The front fender of a model loader is a 60 mm wide strip of 1.6 mm steel sheet, bent once over the tyre. It is carried along its inner edge only, so the outer edge shakes and bends when knocked. A stiffener is wanted under the bend, just inside the outer edge.

- Datum: the inner corner of the bend, where the two inner faces would meet.
- One face runs 47 mm forward, level. The other falls rearward at 104.5° to it, for 55 mm.
- The bend's inside radius is 1.6 mm.
- The tyre below has a radius of 71 mm, centred 59 mm ahead of the datum and 86 mm below it. Keep at least 5 mm clear.
- Load: a knock of 20 N at the free lower corner.
- Mud and damp; painted with the fender.
- 600 a year.

A flat web standing on edge across the bend is the lightest answer. It is laser-cut from 1.2 mm DC01 and welded to both inner faces, so it needs no bend or screw.

It runs 27 mm along the level face and 35 mm down the sloping one. Just below the bend it is about 10 mm deep. On edge, that gives 1.2 × 10³ / 12 = 100 mm⁴, against 20 mm⁴ for the whole width of the 1.6 mm fender, so the outer edge can no longer work at the bend.

The corner is cut off 2.4 mm along each face. The bend's radius takes up only 1.2 mm there, so the gusset sits flat on both faces. The inner edge is hollowed, with a 5 mm radius at its corner and no sharp notch. Its lowest inner point stays 9 mm from the tyre.

The part in build123d (millimetres):

```python
"""Fender gusset. x points to the loader's left, y to its tail and z up; the inner corner of the bend, the brief's datum, lies at y = -102.6, z = 157.4."""

import math
from functools import cache
from build123d import *

DECK_T = 1.6
SKIN = 1.2
FENDER = [(-150, 158.2), (-102, 158.2), (-88, 104)]


def side(x=0):
    """The sketch plane (y, z) at x; it extrudes to the left."""
    return Plane.YZ.offset(x)


def step(start, length, angle):
    """The point so far from start, at that angle."""
    return (start[0] + length * math.cos(math.radians(angle)), start[1] + length * math.sin(math.radians(angle)))


def heading(a, b):
    return math.degrees(math.atan2(b[1] - a[1], b[0] - a[0]))


def outline(corners, plane=Plane.XY):
    """A face through corners: (u, v) is sharp, (u, v, r) is rounded, (u, v, -c) is chamfered, and ((u, v), r) wraps a boss."""
    boss = [isinstance(c[0], tuple) for c in corners]
    spots = [c[0] if b else c[:2] for c, b in zip(corners, boss)]
    hand = math.copysign(1, sum(a[0] * b[1] - a[1] * b[0] for a, b in zip(spots, spots[1:] + spots[:1])))
    turns = [[Vector(p)] for p in spots]
    for k, corner in enumerate(corners):
        if boss[k]:
            (centre, r), before, after = corner, spots[k - 1], spots[(k + 1) % len(spots)]
            first = heading(centre, before) + hand * math.degrees(math.acos(r / math.dist(centre, before)))
            last = heading(centre, after) - hand * math.degrees(math.acos(r / math.dist(centre, after)))
            turns[k] = [Vector(step(centre, r, first + hand * share * (hand * (last - first) % 360))) for share in (0, 0.5, 1)]
    for k, corner in enumerate(corners):
        if len(corner) == 3:
            point, r = Vector(corner[:2]), corner[2]
            a, b = (turns[k - 1][-1] - point).normalized(), (turns[(k + 1) % len(turns)][0] - point).normalized()
            half = math.acos(a.dot(b)) / 2
            crown = point + (a + b).normalized() * (r / math.sin(half) - r)
            turns[k] = [point - a * r, point - b * r] if r < 0 else [point + a * (r / math.tan(half)), crown, point + b * (r / math.tan(half))]
    with BuildSketch(plane) as sketch:
        with BuildLine():
            for turn, following in zip(turns, turns[1:] + turns[:1]):
                if len(turn) > 1:
                    ThreePointArc(*turn) if len(turn) == 3 else Line(*turn)
                if (turn[-1] - following[0]).length > 1e-6:
                    Line(turn[-1], following[0])
        make_face()
    return sketch.sketch


FENDER_FALL = heading(*FENDER[1:])
FENDER_TOP = FENDER[0][1] + DECK_T / 2


def under_fender(down):
    """A point of the fender's inner face, so far down its slope."""
    return step(step(FENDER[1], down, FENDER_FALL), DECK_T / 2, FENDER_FALL - 90)


@cache
def make_fender_gusset():
    top = FENDER_TOP - DECK_T
    with BuildPart() as gusset:
        extrude(outline([(-132, top), (-105, top), under_fender(3), under_fender(38), (-99, 121), (-112, top - 4, 5), (-132, top - 2)], side()), SKIN)
    return gusset.part


result = make_fender_gusset()
```
